- Job: carries the servo motor that turns a robot's base axis, and lets a fitter tension its belt.
- Datum: the motor's axis, with x toward the driven pulley.
- Motor, hanging below: 3 kg, flange 80 mm square, spigot 70 mm across and 3 high, four M5 screws from below on a 90 mm circle at 45°.
- Above: four level pads, 13 mm across, at x = -35.7 and 13.3, y = ±45. An M5 screw comes down through each and can only be turned from above. The screws have 3 mm of play along x, so they travel with the plate.
- The belt runs 18 mm above the motor's face and pulls up to 225 N toward +x.
- The fitter sets the tension with a spring balance from the -x side.
- Plate and motor slide in from behind through an opening 103 mm wide.
- Dry inside a closed base. 300 a year.

With the screws turned only from above, nobody can hold a nut below, so the plate itself carries all eight M5 threads. At 6 mm thick each thread has 1.2 diameters of aluminium. The tensioning play lies in the screws' own holes above, so the plate needs no slots.

It is a rectangle of 83.7 x 100 mm, which leaves 1.5 mm on each side in the 103 mm opening. The 70 mm bore goes right through and centres the motor. Beside it, 15 mm of metal remains on each side. The belt's 225 N acts about 15 mm above the plate's middle and bends that section to 3.4 N m / 180 mm³ = 19 MPa.

A 4 mm hole near the rear edge, on the centre line, is for the spring balance, so the pull is straight. From below, the motor's flange covers the hole's front half and leaves 1.7 mm open, too little for a hook. The fitter therefore passes a loop of 1 mm steel wire through the hole and hooks the balance into that.

The outline is laser-cut from 6061 plate. Bore and threads are then cut from the motor's side in one setting, which keeps the motor square and on centre.

CAD program (OpenSCAD, mm):

```openscad
// J1 motor plate.

$fn = 96;

LEAD_IN = 0.5;

// Motor
FRAME = 80;
SPIGOT = 70;
PCD = 90;
SCREW = 5;

// J1 belt stage
BELT_PITCH = 5;
WHEEL = 48;
PINION = 40;
TEETH = 85;

// The distance between a belt's pulleys.
function centres(span = TEETH * BELT_PITCH / 2, rounds = 8) =
    rounds == 0 ? span :
    let (
        r1 = WHEEL * BELT_PITCH / (2 * PI),
        r2 = PINION * BELT_PITCH / (2 * PI),
        slant = asin((r1 - r2) / span),
        wrap = 2 * slant * PI / 180
    )
    centres((TEETH * BELT_PITCH - r1 * (PI + wrap) - r2 * (PI - wrap)) / (2 * cos(slant)), rounds - 1);

J1_MOTOR_X = -centres();
MOTOR_PLATE_T = 6;
J1_HANGERS = [[-138, 45], [-138, -45], [-89, 45], [-89, -45]];
PULL_EYE = 4;  // in the J1 motor plate, for the spring balance that tensions the belt

J1_EARS = [for (p = J1_HANGERS) p - [J1_MOTOR_X, 0]];
MOTOR_SCREWS = [for (k = [0:3]) PCD / 2 * [cos(45 + 90 * k), sin(45 + 90 * k)]];

eps = 0.01;

module oblong(x0, x1, y0, y1, r) {
    offset(r) offset(delta = -r)
        translate([x0, y0]) square([x1 - x0, y1 - y0]);
}

// Holes through a wall of that depth.
module drilled(places, d, depth) {
    for (p = places)
        translate([p[0], p[1], -eps]) cylinder(d = d, h = depth + 2 * eps);
}

// Round seat through the plate, with a lead-in at its mouth.
module bored(d, depth, lead) {
    translate([0, 0, -eps]) {
        cylinder(d = d, h = depth + 2 * eps, $fn = 192);
        cylinder(r1 = d / 2 + lead + eps, r2 = d / 2, h = lead + eps, $fn = 192);
    }
}

x = J1_EARS[0][0];
y = J1_EARS[0][1];

difference() {
    linear_extrude(MOTOR_PLATE_T)
        oblong(x - 8, FRAME / 2, -y - 5, y + 5, 6);
    drilled([[x - 4, 0]], PULL_EYE, MOTOR_PLATE_T);
    bored(SPIGOT, MOTOR_PLATE_T, LEAD_IN);
    // Threads
    drilled(concat(MOTOR_SCREWS, J1_EARS), SCREW, MOTOR_PLATE_T);
}
```
